A portable robot stands on a magnet on steel decks. In workshops the magnet is taken off and the stand is bolted to a bench. The plate between magnet and robot is yours. It may cover 650 x 350 mm.

All positions are from its centre, x lengthwise:
- below, the magnet, 190 x 200 mm, with M8 threads at x ±60, y ±60, 16 mm deep;
- above, an insulating block, 236 x 180 mm, which must lie flat. Its M10 screws come down at x ±95, y ±58 and reach 12 mm into the plate. Two 10 mm dowels at x ±95, y 0 reach 14 mm in;
- below the corners, four feet, 34 x 30 mm and 10 mm thick, at x ±261, y ±94.5, each with an M6 screw that enters by 10 mm.

Provide for M10 bench bolts clear of the block, and for M10 fixtures at the ends. The robot tips the plate with up to 440 N m and turns it with 200. Outdoor use, 200 a year.

The screws set the thickness. In 20 mm the magnet's M8 heads sink by 9, so that the block lies flat, and 11 mm stay under them. The block's M10 screws find their 12 mm of thread, and the feet's M6 threads stay blind.

On a bench the plate bends. If all 440 N m cross the section at two 18 mm counterbores, the stress is 440,000 / (188 x 20² / 6) = 35 MPa, which 6061 bears easily.

The 200 N m of turning goes through two reamed dowel holes 190 mm apart, about 1050 N on each, and not through the screws' grip.

Eight counterbored M10 holes at x ±140 and ±170 take bench bolts; four M10 threads at x ±222 take fixtures. Before the plate is bolted to a bench, its four feet must be unscrewed, so that it lies flat. They would hold it 10 mm up, and bolts that drew it down between them would bend it at over 300 MPa, where 6061-T6 yields at about 275. The outline, 562 x 224 mm with two notches in each end, is routed from plate, chamfered and anodised black. It weighs about 6 kg.

The model, in CadQuery:

```python
"""Base plate."""

import cadquery as cq

PITCH, CLEAR, COUNTERBORE = {6: 1}, {8: 9, 10: 11}, {8: 15, 10: 18}
MAGNET_SCREWS = (120, 120)
BASE_PLATE, TONGUE, NOTCH = (562, 224, 20), 35, 34
PLATE_EDGE, PLATE_BREAK = 1, 0.5    # chamfers: round the top; round the underside and the rims of the spare holes
PLATE_ROW, PLATE_HOLES = 75, (140, 170, 222)
PAD = (34, 30, 10)                  # under the outer tongues
SPACER_SCREWS = (190, 116)
STAND_DOWEL = (10, 30)

length, width, thickness = BASE_PLATE
gap = (width - 3 * TONGUE) / 2

plate = (
    cq.Workplane("XY")
    .box(length, width, thickness, centered=(True, True, False))
    .faces(">Z").workplane()
    .rarray(length, gap + TONGUE, 2, 2)
    .rect(2 * NOTCH, gap)
    .cutThruAll()
    .edges("|Z").fillet(6)
)
plate = plate.faces(">Z").edges().chamfer(PLATE_EDGE)
plate = plate.faces("<Z").edges().chamfer(PLATE_BREAK)

# The spare holes stay open, for bolting the plate down and for fixtures.
plate = (
    plate.faces(">Z").workplane(origin=(0, 0, 0))
    .pushPoints([(sx * x, sy * PLATE_ROW) for x in PLATE_HOLES[:2] for sx in (1, -1) for sy in (1, -1)])
    .cboreHole(CLEAR[10], COUNTERBORE[10], 11)
)
plate = (
    plate.faces(">Z").workplane(origin=(0, 0, 0))
    .rarray(2 * PLATE_HOLES[2], 2 * PLATE_ROW, 2, 2)
    .hole(10)
)
plate = (
    plate.faces("<Z or >Z").edges("%CIRCLE")
    .filter(lambda e: abs(e.Center().x) < PLATE_HOLES[2] + 1)    # leaves out the rounded corners of the outline
    .chamfer(PLATE_BREAK)
)

# magnet screws
plate = (
    plate.faces(">Z").workplane(origin=(0, 0, 0))
    .rarray(*MAGNET_SCREWS, 2, 2)
    .cboreHole(CLEAR[8], COUNTERBORE[8], 9)
)

# spacer screws, tapped through
plate = (
    plate.faces(">Z").workplane(origin=(0, 0, 0))
    .rarray(*SPACER_SCREWS, 2, 2)
    .hole(10)
)

# stand dowels, reamed
plate = (
    plate.faces(">Z").workplane(origin=(0, 0, 0))
    .pushPoints([(SPACER_SCREWS[0] / 2, 0), (-SPACER_SCREWS[0] / 2, 0)])
    .hole(STAND_DOWEL[0])
)

# pad screws: 12 of thread from below, the core drilled two pitches deeper
plate = (
    plate.faces("<Z").workplane(origin=(0, 0, 0))
    .rarray(length - PAD[0] - 6, width - TONGUE, 2, 2)
    .cboreHole(6 - PITCH[6], 6, 12, depth=12 + 2 * PITCH[6])
)

result = plate
```
